The part holds a servo motor in line with the drive shaft of a belt slide. Datum: the slide's flat cheek and the shaft's axis; mm.

- Cheek: 52 high, 58 long, tapering to a nose at the outward end; axis 28 above its lower edge and 27.5 from its inner end; opening 19 on the axis, three M4 threads on a 36 circle at 0°, 135° and 225° from the slide's outward end.
- Drive shaft: 12 in diameter, ends 26 from the cheek.
- Motor: 60 square, pilot 50, four M4 on a 70 circle, shaft 14 × 30, 1.5 kg. The shaft ends must stay 4 apart.
- A second motor type uses four M4 on a 66.67 circle; a ring centres it.
- Coupling: 31 in diameter, from 11 to 45 from the cheek. Its clamp screws must be reached with the motor in place.
- Torque 4 N m, reversing. Indoors. 300 a year.

Shaft lengths fix the distance: 26 + 4 + 30 = 60 mm from cheek to motor. Both ends must be concentric, so spigot and pilot are bored in one milled piece of 6061-T6, then anodised.

An 18.94 mm spigot centres the bracket in the cheek; its 16 mm bore clears the shaft. The body is 45 mm square, bored 41 mm, which leaves 5 mm around the coupling. Three M4 heads are sunk to 6 mm in the 9 mm floor and end 1 mm before the coupling. By friction they carry 4 / (3 × 0.018) = 74 N each.

The flange is 60 mm square and 7 mm thick, with a pilot bore 5 mm deep. The second bolt pattern is turned by 9°; in line, its holes would run into the first ones.

Windows of 19 × 38 mm on three sides reach the clamp screws. The closed side has a flute 0.8 mm deep, which leaves 1.2 mm of wall at its thinnest.

CAD program (CadQuery, mm):

```python
"""Motor bracket."""

import math
import cadquery as cq

CLEAR = {3: 3.4, 4: 4.5, 5: 5.5}
LEAD_IN, SMALL_LEAD_IN = 0.5, 0.3
EYE_D = 19
SMALL_R = 2.75
CHEEK_PCD = 36
CHEEK_HOLES = [(CHEEK_PCD / 2 * math.cos(math.radians(a)), CHEEK_PCD / 2 * math.sin(math.radians(a))) for a in (0, 135, 225)]
BELL_L, BELL_W, BELL_R, BELL_BORE, BELL_FLOOR = 60, 45, 3, 41, 9
BELL_SCREW_SEAT = 6  # the heads are sunk to clear the coupling
MOTOR_FLANGE, MOTOR_FLANGE_T, MOTOR_FLANGE_R = 60, 7, 3
MOTOR_PILOT, MOTOR_PILOT_DEPTH = 50, 5  # 60 mm servo: pilot 50 H7; a NEMA 23 motor needs a centring ring
SERVO_PCD, STEPPER_PCD, STEPPER_TURN = 70, 66.67, 36  # M4 for a 60 mm servo and for NEMA 23
SPIGOT_D, SPIGOT_L, SPIGOT_BORE = EYE_D - 0.06, 2, 16
SCALLOP_D = 7.4
WINDOW_W, WINDOW_L = 19, 38
FLUTE_W, FLUTE_DEEP, FLUTE_L = 6, 0.8, 51

bell = cq.Workplane("XY").rect(BELL_W, BELL_W).extrude(BELL_L).edges("|Z").fillet(BELL_R)
flange = (
    cq.Workplane("XY", origin=(0, 0, BELL_L - MOTOR_FLANGE_T))
    .rect(MOTOR_FLANGE, MOTOR_FLANGE)
    .extrude(MOTOR_FLANGE_T)
    .edges("|Z")
    .fillet(MOTOR_FLANGE_R)
    .faces(">Z")
    .workplane()
    .polarArray(SERVO_PCD / 2, 45, 360, 4)
    .hole(4)
    .faces(">Z")
    .workplane()
    .polarArray(STEPPER_PCD / 2, STEPPER_TURN, 360, 4)
    .hole(4)
)
spigot = cq.Workplane("XY").circle(SPIGOT_D / 2).extrude(-SPIGOT_L).faces("<Z").edges().chamfer(SMALL_LEAD_IN)

part = (
    bell.union(flange)
    .union(spigot)
    .faces(">Z")
    .workplane(origin=(0, 0, BELL_L))
    .hole(SPIGOT_BORE)
    .faces(">Z")
    .workplane(origin=(0, 0, BELL_L))
    .hole(BELL_BORE, BELL_L - BELL_FLOOR)
    .faces(">Z")
    .workplane(origin=(0, 0, BELL_L))
    .hole(MOTOR_PILOT, MOTOR_PILOT_DEPTH)
    .faces(">Z")
    .edges(cq.selectors.RadiusNthSelector(-1))
    .chamfer(LEAD_IN)
    .faces(">Z")
    .workplane(origin=(0, 0, BELL_L))
    .pushPoints(CHEEK_HOLES)
    .cboreHole(CLEAR[4], SCALLOP_D, BELL_L - BELL_SCREW_SEAT)
)

# windows to the coupling's screws
window = (
    cq.Workplane("XY")
    .box(BELL_W, WINDOW_W, WINDOW_L, centered=(False, True, True))
    .edges("|X")
    .fillet(SMALL_R)
    .translate((0, 0, BELL_FLOOR + WINDOW_L / 2))
)
for turn in (0, 90, -90):
    part = part.cut(window.rotate((0, 0, 0), (0, 0, 1), turn))

flute = cq.Workplane("YZ", origin=(-BELL_W / 2, 0, 0)).slot2D(2 * FLUTE_L, FLUTE_W, 90).extrude(FLUTE_DEEP)

result = part.cut(flute)
```
